Background: a floor robot's steering turret is open underneath, so that its axle can be laid in. This part closes it. All sizes in mm from the floor under the swivel axis, y along the axle.

- It fits up into the turret's round skirt, Ø42.2 inside, whose lower edge is at z 2.4.
- It completes the gear chamber, 23.2 × 20.4 outside with 1.8 walls, which ends at z 12.5.
- It holds the lower half of the Ø3 axle at z 12.5; in use the floor pushes the axle upward, away from it, but 50 N on one wheel alone tips the far end down with 11 N.
- The crown gear on the axle is Ø16.5, between y 3 and 8.25. Wheels of Ø25 start at y ±10.4.
- The turret's deck, z 12.5 to 14, has two slots, x ±13.5 to 15.7 and 7.2 wide.
- Dropped in its carton, the axle with its wheels pulls down with 5 N.
- 200,000 a year, fitted by hand in seconds.

Since the floor pushes the axle away from the cap, it carries little: 5 N in a drop, and 11 N when one wheel alone takes a hand's load. Two snap hooks are enough, and they suit assembly in seconds. It is an acetal moulding, because the axle runs in it and the hooks must bend.

Each hook is 1.3 mm thick and 7 wide and stands free on the floor plate. Its 0.6 mm barb catches on top of the deck, 10.6 mm up. Passing the slot strains it by 1.5 × 1.3 × 0.6 / 10.6², about 1%, which acetal takes easily. There is 0.2 mm of play under the barb, so it is sure to snap home.

The floor plate is 1.2 mm thick with its top at z 3.6, which leaves 0.65 mm under the crown gear. Its walls meet the chamber's at the axle and form half of each 3.1 mm bearing. Windows below the barbs let the mould shape them without slides, and the plate is cut away beside the chamber for the wheels.

The model, in OpenSCAD:

```openscad
// Turret cap.

$fn = 96;

WALL = 1.8;  // gear chamber
THIN = 1.5;  // the turret's skirt and deck
DEEP_DRAFT = 0.6;  // chamber walls and hooks
TURRET_R = 22.5;
WHEEL_D = 25;
AXLE_Z = WHEEL_D / 2;
JOURNAL_RUN_D = 3.1;
CAP_Z = 2.4;
CAP_T = 1.2;
BOX_X = 11.6;
BOX_Y = 10.2;
BOX_R = 2.5;
WHEEL_BAY_X = 13.7;
HOOK_X = 14.4;
HOOK_T = 1.3;
HOOK_W = 7;
BARB = 0.6;
HOOK_PLAY = 0.2;
eps = 0.01;

floor = CAP_Z + CAP_T;
ledge = AXLE_Z + THIN + HOOK_PLAY;
face = HOOK_X + HOOK_T;

function lean(height, draft = DEEP_DRAFT) = height * tan(draft);

// The chamber's outline, set in by wall; it narrows from z0 toward z1 and runs eps past z0.
module turret_chamber(wall, z0, z1) {
    high = abs(z1 - z0);
    wide = BOX_R - wall + lean(eps);
    narrow = BOX_R - wall - lean(high);
    up = z1 > z0;
    hull()
        for (x = [-1, 1], y = [-1, 1])
            translate([x * (BOX_X - BOX_R), y * (BOX_Y - BOX_R), up ? z0 - eps : z1])
                cylinder(h = high + eps, r1 = up ? wide : narrow, r2 = up ? narrow : wide);
}

module cut_wheel_bays() {
    for (side = [0, 1])
        mirror([0, side, 0])
            translate([-WHEEL_BAY_X, BOX_Y + 0.02, CAP_Z - eps])
                cube([2 * WHEEL_BAY_X, 2 * TURRET_R, CAP_T + 2 * eps]);
}

module plate() {
    r = TURRET_R - THIN - 0.1;
    difference() {
        translate([0, 0, CAP_Z])
            cylinder(h = CAP_T, r1 = r - lean(CAP_T, 5), r2 = r, $fn = 192);
        cut_wheel_bays();
        // window under the barb
        for (side = [0, 1])
            mirror([side, 0, 0])
                translate([face - 0.2, -HOOK_W / 2 - 0.5, CAP_Z - eps])
                    cube([2.2, HOOK_W + 1, CAP_T + 2 * eps]);
    }
}

module hook() {
    top = ledge + 3;
    half = HOOK_W / 2;
    intersection() {
        rotate([90, 0, 0])
            linear_extrude(HOOK_W + 1, center = true)
                polygon([
                    [HOOK_X - 0.2, floor],
                    [HOOK_X, floor - eps],  // root, sunk into the plate
                    [face - 0.4, floor - eps],
                    [face - 0.2, floor],
                    [face - 0.05, ledge],
                    [face + BARB, ledge],
                    [face + BARB, ledge + 0.5],
                    [face - 0.4, ledge + 2.4],
                    [HOOK_X, ledge + 2.4]
                ]);
        // drafted sides
        rotate([90, 0, 90])
            linear_extrude(2 * TURRET_R)
                polygon([
                    [-half - lean(2 * eps), floor - 2 * eps],
                    [half + lean(2 * eps), floor - 2 * eps],
                    [half - lean(top - floor), top],
                    [-half + lean(top - floor), top]
                ]);
    }
}

difference() {
    union() {
        plate();
        turret_chamber(0, floor, AXLE_Z);
    }
    turret_chamber(WALL, AXLE_Z, floor);
    translate([0, 0, AXLE_Z])
        rotate([90, 0, 0])
            cylinder(h = 2 * (BOX_Y + 1), d = JOURNAL_RUN_D, center = true);
}
for (side = [0, 1])
    mirror([side, 0, 0])
        hook();
```
